In a suction pool cleaner a woven polyester net, 0.5 mm thick with 0.4 mm openings, holds the dirt down in a tray. Design the frame that carries this net. The owner lifts it out to empty the tray.

Heights are from the tops of the eight ribs it rests on:
- Ribs: 45 and 95 mm fore and aft of the middle, at both sides, with tips 90 mm from the centre line.
- Tray wall at height 0: 191 × 301 mm inside, ends bowed at a radius of about 347 mm, corners rounded at about 4 mm, leaning out 1°.
- A flat deck lies at 12 mm. Twelve fins, 14 × 1.6 mm, hang from it down to 5.2 mm, three across at 36 mm and four along at 58 mm, centred.
- A relief valve in the deck opens downward when the net is choked. Its disc, 40 mm across and centred 59 mm to one side of the middle, comes down to 3.5 mm.
- Water flows upward. A choked net is pushed up with 0.06 bar.
- No gap round the edge may be wider than the mesh.
- 100,000 a year, in chlorinated water.

A loose net would need clamping all round, so the frame is moulded straight onto it. PP suits a light part in chlorinated water, and the limp cloth can shrink with it.

The outline follows the tray wall at 0.3 mm. A flange 7 mm wide and 2.4 mm thick takes in the cloth's edge and rests on the ribs. From it a 2 mm wall rises to 11.8 mm, so the deck holds the rim down with 0.2 mm of play. That gap is finer than the mesh, even if the frame lies to one side.

The choked load is upward, so the bars run where the fins can hold them: three lengthwise and four crosswise, 2.4 mm wide and 5 mm high, crossing under the fins with 0.2 mm of play. An inner crossing passes on about 36 × 58 × 0.006 = 12.5 N. The eight outer ones stand beside wider fields and pass on more, about 44 × 58 × 0.006 = 15.3 N. The fields between the bars stay open, up to 51 × 56 mm each. The relief valve's disc comes down into one of them, 1.8 mm clear of the nearest bar. Fully open it stands only 3 mm above the cloth, so a choked net must still be tried under it: the cloth may not bulge up and hold the valve back.

The model, in build123d:

```python
"""Net frame."""

import functools
from math import radians, sqrt, tan
from build123d import *

WALL = 2.4
DRAFT = 1
GAP = 0.3  # between shells
WHEEL_R = 92
AXLE_Z = WHEEL_R
RIM_Z = AXLE_Z
BASE_W, BASE_L, END_R, BASE_CORNER = 98.5, 153.5, 350, 7  # half width and half length at the rim
NET_Z = 62
NET_RIM = 7
MESH_T = 0.5
NET_BARS, NET_PITCH, NET_BAR_H = (3, 4), (36, 58), 5  # lengthwise and crosswise
DECK_Z = 74
END_PLAY = 0.2


def lean(height, angle=DRAFT):
    return height * tan(radians(angle))


CUT = Mode.SUBTRACT
KEEP = Mode.INTERSECT


def drafted(sketch, z0, z1, angle=DRAFT):
    """The sketch, laid at z0 and narrowing toward z1."""
    solids = [Solid.extrude(face.moved(Pos(0, 0, z0)), (0, 0, z1 - z0)) for face in sketch.faces()]
    if angle:
        neutral = Plane((0, 0, z0), z_dir=(0, 0, z1 - z0))
        solids = [s.draft([f for f in s.faces() if abs(f.normal_at().Z) < 0.5], neutral, angle) for s in solids]
    return Compound(solids)


def plan(half_w, half_l, end_r, corner_r):
    """The cleaner's outline from above: straight sides, bowed ends, round corners."""
    side = half_l - end_r + sqrt(end_r**2 - half_w**2)
    with BuildSketch() as outline:
        with BuildLine():
            ThreePointArc((half_w, side), (0, half_l), (-half_w, side))
            Line((-half_w, side), (-half_w, -side))
            ThreePointArc((-half_w, -side), (0, -half_l), (half_w, -side))
            Line((half_w, -side), (half_w, side))
        make_face()
        fillet(outline.vertices(), corner_r)
    return outline.sketch


def base_plan(inset):
    return plan(BASE_W - inset, BASE_L - inset, END_R - inset, BASE_CORNER - inset)


NET_INSET = WALL + lean(RIM_Z - NET_Z) + GAP


@functools.cache
def make_net_mesh():
    """Woven polyester with openings of 0.4, drawn as a sheet"""
    with BuildPart() as mesh:
        extrude(plan(BASE_W - NET_INSET - 2, BASE_L - NET_INSET - 2, END_R - NET_INSET - 2, 4), amount=MESH_T)
    return mesh.part


def net_plan(inset, corner_r):
    return plan(BASE_W - NET_INSET - inset, BASE_L - NET_INSET - inset, END_R - NET_INSET - inset, corner_r)


@functools.cache
def make_net_frame():
    """Moulded onto the mesh. It rests on the base's ribs; the deck keeps its rim down, and the deck's fins its bars."""
    high = DECK_Z - NET_Z - END_PLAY
    with BuildPart() as bars:
        with BuildSketch(mode=Mode.PRIVATE) as grid:
            with GridLocations(NET_PITCH[0], 0, NET_BARS[0], 1):
                Rectangle(WALL, 2 * BASE_L)
            with GridLocations(0, NET_PITCH[1], 1, NET_BARS[1]):
                Rectangle(2 * BASE_W, WALL)
        add(drafted(grid.sketch, 0, NET_BAR_H))
        extrude(net_plan(1, 3), amount=NET_BAR_H, mode=KEEP)
    with BuildPart() as frame:
        add(drafted(base_plan(NET_INSET - lean(high)), high, 0))
        add(drafted(net_plan(1.8, 2.4), high, WALL), mode=CUT)
        extrude(net_plan(NET_RIM, 4), amount=WALL, mode=CUT)
        add(bars.part)
        add(make_net_mesh(), mode=CUT)
    return frame.part


result = make_net_frame()
```
